An endless track is wanted for a pool robot that drives on tiles and climbs wet walls, 60,000 a year. It runs round a driving wheel of 137 mm and an idler of 76 mm, 274.7 mm apart with no means of adjustment; measured outward from the wheels' inner edge, both have a plain rim up to 12 mm and then, up to 26 mm, 32 and 18 crosswise ribs about 3.5 and 3.1 mm wide, with grooves at least 7 mm deep between them. A fixed wall stands 2.5 mm inboard of that edge, and a fixed cover's rim lies inside the loop from 28.3 mm outward. The driving wheel peaks at 4.5 N m, and the slack run must not go loose.

With no adjuster, the track must bring its own tension. I mould it in TPU of 90 Shore A, in the outline that it takes on the wheels but 1.5 mm smaller in radius, so that fitting stretches it by 1%. A band of 38 x 3.4 mm then pulls with about 40 N in each run. Peak torque moves 4.5 / 0.0705 = 64 N between the runs, and the slack one keeps 8 N.

Sixty-five teeth, 4.5 mm high, lie inside. Stretched, their pitch is 13.85 mm, which matches the driving wheel's 32 grooves; about 17 of these are in mesh. The teeth start 0.9 mm beyond the plain rim and end 1 mm short of the cover, so they also guide the track sideways.

Outside, each tooth is backed by a tread 2.6 mm high and 7.4 mm wide at its top, with flanks of 25° and bevelled ends. The mould parts across the middle of the teeth.

The model, in CadQuery:

```python
"""Track, as moulded. The driving wheel's axis is z, which counts outward from the robot's middle; the wheels' inner edge is at z = 156.5."""

import math
import cadquery as cq

X = cq.Vector(1, 0, 0)
Z = cq.Vector(0, 0, 1)
FRONT_R, REAR_R, WHEELBASE = 73, 42.5, 273  # over the treads
AXLE_SPAN = math.hypot(WHEELBASE, FRONT_R - REAR_R)
TRACK_X, TRACK_W, TRACK_BAND, TREAD_H, TREAD_W, TREADS = 155, 38, 3.4, 2.6, 7.4, 65
WHEEL_R, IDLER_R = FRONT_R - TRACK_BAND - TREAD_H, REAR_R - TRACK_BAND - TREAD_H
TREAD_BEVEL = 2
LUG_X, LUG_H, LUG_W = (169.2, 184), 4.5, 4.6  # teeth inside the track


def lean(height, draft):
    return abs(height) * math.tan(math.radians(draft))


def polar(radius, angle):
    return radius * math.cos(math.radians(angle)), radius * math.sin(math.radians(angle))


def teardrop(inset):
    """The inner face of the track, with the line of the axles along x."""
    big, small = WHEEL_R - inset, IDLER_R - inset
    c, s = polar(1, math.degrees(math.acos((WHEEL_R - IDLER_R) / AXLE_SPAN)))
    return (
        cq.Workplane("XY", origin=(0, 0, TRACK_X))
        .moveTo(big * c, big * s)
        .threePointArc((-big, 0), (big * c, -big * s))
        .lineTo(AXLE_SPAN + small * c, -small * s)
        .threePointArc((AXLE_SPAN + small, 0), (AXLE_SPAN + small * c, small * s))
        .close()
    )


def track_places():
    """A plane on the track's inner face at each tread: x along the track, z outward."""
    core = 2  # depth of the layer that keeps its length
    wrap = 180 - math.degrees(math.acos((WHEEL_R - IDLER_R) / AXLE_SPAN))
    run = math.sqrt(AXLE_SPAN**2 - (WHEEL_R - IDLER_R) ** 2)
    front, rear = math.radians(wrap) * (WHEEL_R + core), math.radians(180 - wrap) * (IDLER_R + core)
    places = []
    for k in range(-(TREADS // 2), TREADS // 2 + 1):
        s = abs(k) * 2 * (front + run + rear) / TREADS
        straight = min(max(s - front, 0), run) / run
        angle = 180 - wrap * min(s / front, 1) - (180 - wrap) * max(s - front - run, 0) / rear
        out = cq.Vector(*polar(1, angle if k >= 0 else -angle), 0)
        origin = X * (AXLE_SPAN * straight) + out * (WHEEL_R + (IDLER_R - WHEEL_R) * straight)
        places.append(cq.Plane(origin, xDir=Z.cross(out), normal=out))
    return places


top = TRACK_BAND + TREAD_H
flank = [(TREAD_W / 2 + lean(TREAD_H + 1, 25), TRACK_BAND - 1), (TREAD_W / 2, top)]
cleat = (
    cq.Workplane("XZ", origin=(0, TRACK_X, 0))
    .polyline([*flank, *[(-u, v) for u, v in flank[::-1]]])
    .close()
    .extrude(-TRACK_W)
    .edges("|X and >Z")
    .chamfer(TREAD_BEVEL)
)

lug_width, lug_length = LUG_W + 0.4, LUG_X[1] - LUG_X[0]
narrowing = 2 * lean(LUG_H + 1, 12)
lug = (
    cq.Workplane("XY", origin=(0, sum(LUG_X) / 2, 1))
    .rect(lug_width, lug_length)
    .workplane(offset=-LUG_H - 1)
    .rect(lug_width - narrowing, lug_length - narrowing)
    .loft(ruled=True)
)

teeth = cq.Workplane("XY").newObject(
    [tooth.val().moved(place.location) for place in track_places() for tooth in (cleat, lug)]
)
track = teardrop(-TRACK_BAND).extrude(TRACK_W).cut(teardrop(0).extrude(TRACK_W)).union(teeth)

result = track
```
